- Job: one of 120 sheets that form a servo rotor's core, under its magnets.
- Shaft: seat 22.02 mm with a straight knurl whose crests rise 0.1 mm; keyway 4 mm wide, its floor 9.7 mm from the axis.
- Magnets: eight, evenly spaced, each 39° wide, with an inner radius of 19 mm. They are glued on and must be located sideways.
- Torque: 7.1 N m peak, both ways, at up to 3,000 rpm.
- Twelve stator slots pass by, so the field at the surface ripples.
- The sheets must hold together as a pack.
- Quantity: 2,400,000 a year.

The magnets' own flux stands still in the rotor, and only ripple from the slots and the coils' currents causes loss. Coated M400-50A, 0.5 mm thick, deals with that and stamps cleanly.

The rim is 38 mm, to match the magnets. Between them stand eight ribs, 0.8 mm high and 1.79 mm wide. The gap between neighbours is 6° of arc, about 1.99 mm, so each magnet has 0.1 mm of play on each side and the ribs space them without a jig.

The 22 mm bore grips the knurl. A tab 3.9 mm wide reaches in to 9.9 mm radius and keys the sheet. If the tabs alone carried the peak, each would take 7,100 / 10.4 / 120 = 5.7 N on 0.46 mm², or 12 MPa.

Four half-sheared pegs at 15 mm radius, midway between bore and rim, lock each sheet to the next.

The part in CadQuery (millimetres):

```python
"""Rotor lamination. Ribs part the magnets, and a tab keys it to the shaft."""

import math
import cadquery as cq

LAMINATION_T = 0.5
INTERLOCK_D, INTERLOCK_H, INTERLOCK_FIT = 2, 0.25, 0.02  # half-sheared pegs, by which the die stacks each pack
CORE_D = 38
CORE_BORE = 22
POLES = 8
MAGNET_ARC = 39
POLE_RIB_H, TAB_W, TAB_R = 0.8, 4, 9.9
POLE_RIB_W = CORE_D * math.sin(math.radians(180 / POLES - MAGNET_ARC / 2)) - 0.2


def interlocks(d, z):
    """Four pins of diameter d that stand on z."""
    return (
        cq.Workplane("XY", origin=(0, 0, z))
        .polarArray((CORE_D + CORE_BORE) / 4, 45, 360, 4)
        .circle(d / 2)
        .extrude(INTERLOCK_H)
    )


ribs = (
    cq.Workplane("XY")
    .polarArray(CORE_D / 2, 180 / POLES, 360, POLES)
    .rect(2 * POLE_RIB_H, POLE_RIB_W)
    .extrude(LAMINATION_T)
)
tab = (
    cq.Workplane("XY")
    .center(0, CORE_BORE / 2)
    .rect(TAB_W - 0.1, CORE_BORE - 2 * TAB_R)
    .extrude(LAMINATION_T)
)

lamination = (
    cq.Workplane("XY")
    .circle(CORE_D / 2)
    .circle(CORE_BORE / 2)
    .extrude(LAMINATION_T)
    .union(ribs)
    .union(tab)
    .union(interlocks(INTERLOCK_D + INTERLOCK_FIT, LAMINATION_T))
    .cut(interlocks(INTERLOCK_D, 0))
)

result = lamination
```
